- Tells a travelling bridge that the end of its track is near. Two inductive M12 switches on the bridge read it, 270 apart along the travel.
- The leading switch must respond 300 before the bridge meets its buffers, the trailing one 30 before. Both must stay on until the buffers are crushed by 47.
- The switches face the table. Their faces run 12 outside the side rail's outer face, and their axes 13 below the rail's underside. The sensing gap is 2.
- The rail's underside is free for 60 inward from its outer face. Then comes the stop buttons' cable, 6 thick and clipped under the rail past the rear flag; the legs begin at 70. Welding is allowed.
- No load but knocks. Splinters and dust fall on it.
- Two per machine, 60 a year.

The length follows from the leading switch. From the flag's edge it travels 300 to the buffers and 47 more as they crush, and half its 12 mm face must still be covered: 353. The flag is 360 long. The 270 between the switches then gives the second signal at 30 without another flag.

An inductive switch senses steel best, so this is 3 mm DC01, laser cut and folded once into an angle. The 60 flange is welded under the rail and stops 20 short of the legs. It puts the upright face 10 outside the rail, which leaves the 2 mm gap.

The bend's outer radius is 6, and the switch's face begins 7 below the rail, so it sees only flat metal. The upright leg is 80 high.

CAD program (FreeCAD, mm):

```python
"""Limit flag. x points away from the table, from the upright's outer face, which stands 10 outside the rail's; z = 0 is the rail's underside."""

import math

import FreeCAD as App
import Part
from FreeCAD import Vector

CAP = 3
FLAG_L = 360
FLAG_H = 80

length = FLAG_L
t = CAP
r = t  # inside the bend
far_r = r + t
y = -length / 2


def bend(radius):
    """Quarter arc of the bend, from the upright to the top."""
    c = -far_r
    d = radius * math.sqrt(0.5)
    return Part.Arc(Vector(c + radius, y, c), Vector(c + d, y, c + d), Vector(c, y, c + radius)).toShape()


# Section of a bent sheet
section = Part.Wire([
    Part.makeLine(Vector(0, y, -FLAG_H), Vector(0, y, -far_r)),
    bend(far_r),
    Part.makeLine(Vector(-far_r, y, 0), Vector(-60, y, 0)),
    Part.makeLine(Vector(-60, y, 0), Vector(-60, y, -t)),
    Part.makeLine(Vector(-60, y, -t), Vector(-far_r, y, -t)),
    bend(r),
    Part.makeLine(Vector(-t, y, -far_r), Vector(-t, y, -FLAG_H)),
    Part.makeLine(Vector(-t, y, -FLAG_H), Vector(0, y, -FLAG_H)),
])

result = Part.Face(section).extrude(Vector(0, length, 0))
Part.show(result)
```
